We need a last filter for the air that a 650 W dust-emptying blower sends out of a docking station. It catches carbon dust from the motor's brushes and softens the noise.

The air leaves through a notch in an upright rib, 2.6 mm thick, on the roof of an inner frame. Measured from the notch's lower left corner, the opening is 112 mm wide and 16.6 mm high. The frame's roof closes it below and a rib of the housing above; the housing is lowered on last. From 117 to 123 mm along from the same corner, a second notch of the same height lets the blower's three leads, each 2.4 mm thick, through the rib. At least 10 mm is free behind the rib and in front of it. The air is warm and dry. The filter stays in for the station's life and nobody should need a tool to fit it. Make 100,000 a year.

Open-cell foam lets the air through, and a steel-rule die cuts it from sheet at very little cost. The foam is a flame-retardant polyurethane grade, UL 94 HF-1: glowing specks from the motor's brushes can land on it, and plain polyurethane foam burns readily.

Die-cut foam can come out 0.5 mm or more too small. A block only as wide as the notch, and 17 mm high in the 16.6 mm opening, would then let air slip over the top and past the ends. So the block is 114 mm wide and 19 mm high, which squeezes it by 2 mm in width and 2.4 mm in height. At 10 mm thick it is stiff enough to stand on the frame's roof while the housing comes down, and it reaches past the 2.6 mm rib on both sides. A dab of glue on the roof holds it until then. The corners have a 1 mm radius. Left empty, the leads' notch beside the filter would have about 86 mm² open round the leads, 5% of the filter's own opening, and dust would get out there. The filter can't reach into it, as 5 mm of rib stands between the two notches. So a plug of the same foam, 8 x 19 x 10 mm, is asked of the inner frame's designer as a piece of its own. The plug is slit from the top to 3 mm above its foot: it is pushed into the notch, the leads are pressed down into the slit, and the housing closes it. Until the station has this plug, dust gets out there. How much the foam throttles the blower is still to be tested.

The model, in CadQuery:

```python
"""Exhaust filter, drawn lying flat: x runs along the notch, y is up when fitted, z goes through the thickness.

It is open-cell polyurethane foam, flame-retardant to UL 94 HF-1.

The origin is the middle of one face of the filter, 56 mm along and 9.5 mm up from the notch's lower left corner.
"""

import cadquery as cq

ROOF_BOSS_Z = 146
FRAME_WALL = 4
FRAME_TOP = ROOF_BOSS_Z + FRAME_WALL
RIB_Z = 166.6
EXHAUST_X = (62, 174)

EXHAUST_SIZE = EXHAUST_X[1] - EXHAUST_X[0] + 2, RIB_Z - FRAME_TOP + 2.4, 10  # the notch and the housing squeeze it by 2 and 2.4
size = EXHAUST_SIZE

foam = cq.Workplane("XY").box(*size, centered=(True, True, False)).edges("|Z").fillet(1)

result = foam
```
